- Job: the fixed axle on which a sampler's vial turret turns. Heights are from the top of the guide block that it stands on.
- Guide block: four M3 threads, 3.8 mm deep, on 16 x 15 mm, centred on the axis.
- A 2 mm steel plate lies at 17 mm, with a 10.6 mm centre hole and the same four holes. M3 x 22 screws from above clamp plate and axle to the block.
- Two 688 bearings (8 x 16 x 5): the lower one's underside at 23 mm, the upper one's top at 53 mm, with a 20 mm sleeve between. Only their inner rings, 10.6 mm across, may be touched.
- An M4 screw with a 9 mm washer holds the upper ring down.
- Below the plate, a motor's flat side comes within 14.2 mm of the axis.
- Load: a hand presses with 50 N on the turret's rim, 103.5 mm out.
- 2,000 a year, indoors.

The hand on the rim sizes this part: 50 N × 103.5 mm = 5.2 N m. The bearings fix the journal at 8 mm, where that moment gives 103 MPa. Aluminium 6061-T6 yields at about 275 MPa, so steel isn't needed. All of it is round, so I turn it, with journal and shoulders in one chucking so that they run true.

The foot is 28 mm across and 17 mm high. It clears the motor by 0.2 mm at its nearest and still leaves 1.3 mm of metal outside the four 3.4 mm screw holes. The long screws run right through it, so plate, axle and block are clamped in one stack.

Above the plate a 10.4 mm neck passes the plate's hole and carries the lower bearing on its inner ring alone. The journal ends 0.3 mm below the upper ring's top, so the washer clamps the rings and not the axle's end. The M4 hole stops well above the neck, where bending is greatest.

The part in CadQuery (millimetres):

```python
"""Spindle. The guide block's top, from which the brief counts its heights, is at z = 30 here."""

import cadquery as cq

PAD_Z = 20
GUIDE_H = 10
BLOCK_HOLES = (16, 15)
SHUTTLE_Z = 47
HUB_BOTTOM = 53
BEARING = (8, 16, 5)
BEARING_GAP = 20
SPINDLE_FOOT_D, SPINDLE_NECK_D = 28, 10.4


def lathe(*corners):
    """Revolves a section of (r, z) corners about z."""
    return cq.Workplane("XZ").polyline(corners).close().revolve(360, (0, 0), (0, 1))


def drilled(d, depth):
    """A blind hole that ends in the drill's point."""
    return lathe((0, 0), (d / 2, 0), (d / 2, -depth), (0, -depth - 0.3 * d))


BLOCK_Z = PAD_Z + GUIDE_H
BEARINGS_Z = (HUB_BOTTOM, HUB_BOTTOM + BEARING[2] + BEARING_GAP)
RACE_TOP = BEARINGS_Z[1] + BEARING[2]
SPINDLE_TOP = RACE_TOP - 0.3
SPINDLE_HOLE = 12


def make_spindle():
    foot, neck, journal = SPINDLE_FOOT_D / 2, SPINDLE_NECK_D / 2, BEARING[0] / 2
    spindle = lathe(
        (0, BLOCK_Z), (foot, BLOCK_Z), (foot, SHUTTLE_Z - 0.3), (foot - 0.3, SHUTTLE_Z),
        (neck, SHUTTLE_Z), (neck, HUB_BOTTOM), (journal, HUB_BOTTOM),
        (journal, SPINDLE_TOP - 0.4), (journal - 0.4, SPINDLE_TOP), (0, SPINDLE_TOP),
    )
    counterbore = (
        cq.Workplane("XY", origin=(0, 0, SPINDLE_TOP))
        .circle(4 / 2)
        .extrude(-(SPINDLE_HOLE - 2))
    )
    block_screws = (
        cq.Workplane("XY", origin=(0, 0, SHUTTLE_Z))
        .rarray(BLOCK_HOLES[0], BLOCK_HOLES[1], 2, 2)
        .circle(3.4 / 2)
        .extrude(BLOCK_Z - SHUTTLE_Z)
    )
    return (
        spindle
        .cut(counterbore)
        .cut(drilled(3.3, SPINDLE_HOLE).translate((0, 0, SPINDLE_TOP)))
        .cut(block_screws)
    )


result = make_spindle()
```
